- Two of these walls stand upright between floor and deck of a drone's body and join the plates where the body is narrowest. 200 a year.
- Datum: body centre, y aft. The wall's middle plane lies at x = 46 mm and runs along y.
- The plates' inner faces are 40 mm apart. M3 screws enter from both, at y = -98, -72, -42, -7, 29, 55 and 81 mm, up to 6 mm deep.
- Room: x from 40 mm (a circuit board) to 57 mm (a fuel tank), y from -115 to 115 mm.
- Load on the pair, with the plates: 120 N m of bending and 49 N m of twist.
- Outdoors, -10 to 45 °C. Every gram costs flight time.

The two walls stand 92 mm apart. Even if they take the twist alone, as a pair of opposite forces, each carries 49 N m / 0.092 m = 530 N, which is only 13 MPa in a web 33 mm high between its chords and 1.2 mm thick. So the web can be thin, and the threads set the thickness: an M3 hole in a 6 mm edge keeps 1.5 mm of metal on each side.

The wall is milled from 6061-T6 plate. Six pockets from one side leave the web, a 3.5 mm chord along each plate, and an 8 mm post at every pair of screws. The posts carry the blind threads, 8 mm deep from both ends. The pockets take out 55 g of 121 g. Their corners have a radius of 4.5 mm, so a stout cutter clears the 4.8 mm depth quickly. All pockets open to the same side, and only the threads need the wall turned on edge.

The model, in CadQuery:

```python
"""Spine wall."""

import cadquery as cq

PITCH = {2: 0.4, 3: 0.5, 4: 0.7, 5: 0.8, 6: 1, 10: 1}
PILLAR_THREAD = {3: 8, 4: 10}
BAY = 20
SPINE_T = 6
SPINE_WEB = 1.2
SPINE_CHORD = 3.5
SPINE_POST = 8
CLIP_Y, STRAP_Y = -7, 29
SPINE_SCREWS = (-98, -72, -42, CLIP_Y, STRAP_Y, 55, 81)


def tap(body, side, d, depth):
    """A row of blind threads in one long side, with their core holes three pitches deeper."""
    for diameter, length in ((d, depth), (d - PITCH[d], depth + 3 * PITCH[d])):
        holes = (
            cq.Workplane("XZ", origin=(0, side * BAY, 0))
            .pushPoints([(at, 0) for at in SPINE_SCREWS])
            .circle(diameter / 2)
            .extrude(side * length)
        )
        body = body.cut(holes)
    return body


def make_spine_wall():
    """A web with two chords and a post for each pair of screws. Screwed to floor and deck, the two walls close the waist to a box.
    It is drawn lying flat: x here is the body's y, y points up from midway between the plates, and z points along the body's x from the wall's middle plane."""
    length = SPINE_SCREWS[-1] - SPINE_SCREWS[0] + SPINE_POST
    middle = (SPINE_SCREWS[0] + SPINE_SCREWS[-1]) / 2
    wall = cq.Workplane("XY", origin=(middle, 0, 0)).box(length, 2 * BAY, SPINE_T)
    for a, b in zip(SPINE_SCREWS, SPINE_SCREWS[1:]):
        pocket = (
            cq.Workplane("XY", origin=((a + b) / 2, 0, SPINE_WEB - SPINE_T / 2))
            .rect(b - a - SPINE_POST, 2 * (BAY - SPINE_CHORD))
            .extrude(SPINE_T)
            .edges("|Z")
            .fillet(4.5)
        )
        wall = wall.cut(pocket)
    for side in (-1, 1):
        wall = tap(wall, side, 3, PILLAR_THREAD[3])
    return wall


result = make_spine_wall()
```
